Six pillars hold a glass measuring stage above a flat granite base, and we make 720 a year. Each one fills the 99 mm between the stone and the underside of a crossbar 40 mm wide. An M10 screw comes down through crossbar and pillar on the pillar's axis and clamps both to the stone. A moving sensor bracket passes 23 mm from that axis, and beside one pillar a glass scale, glued to the stone, comes within 22.5 mm of it. Stage and load together weigh 55 kg, and in the worst case one pillar carries all of it. The stage has its own levelling screws higher up, and the room's temperature drifts by a few degrees.

The scale allows a radius of just under 22.5 mm. A 40 mm round bar leaves 2.5 mm to it and 3 mm to the bracket, and matches the crossbar's width, which gives a wide foot.

A hole of 11 mm clears the M10 screw. After the 1 mm edge chamfers, each end face still has about 1,040 mm², so the 540 N of stage and load make 0.5 MPa. Size here is for a steady seat under the clamped screw, not for strength.

6061 aluminium is quick to turn and is anodised against wear and stains. It grows 2.3 micrometres per degree over 99 mm, but all six grow alike, so the stage stays level. Small differences in length are taken up by the levelling screws.

The bar is faced and chamfered at both ends. The hole is nine diameters long, so it is drilled from both ends.

The model, in build123d:

```python
"""Stage post."""

from build123d import *

DECK_Z = 795
BASE_TOP = 650
BAR_T = 25
LEVEL_GAP = 1
STAGE_TIE_T = 20
POST_D = 40
POST_H = DECK_Z - BAR_T - LEVEL_GAP - STAGE_TIE_T - BASE_TOP
CLEARANCE = {2.5: 2.9, 3: 3.4, 4: 4.5, 5: 5.5, 6: 6.6, 8: 9, 10: 11, 16: 17.5}


def turned(profile):
    """The solid that a profile of (radius, z) sweeps about z."""
    return Solid.revolve(Face(Wire.make_polygon([(r, 0, z) for r, z in profile])), 360, Axis.Z)


with BuildPart() as post:
    add(turned([(CLEARANCE[10] / 2, 0), (POST_D / 2 - 1, 0), (POST_D / 2, 1), (POST_D / 2, POST_H - 1), (POST_D / 2 - 1, POST_H), (CLEARANCE[10] / 2, POST_H)]))

result = post.part
```
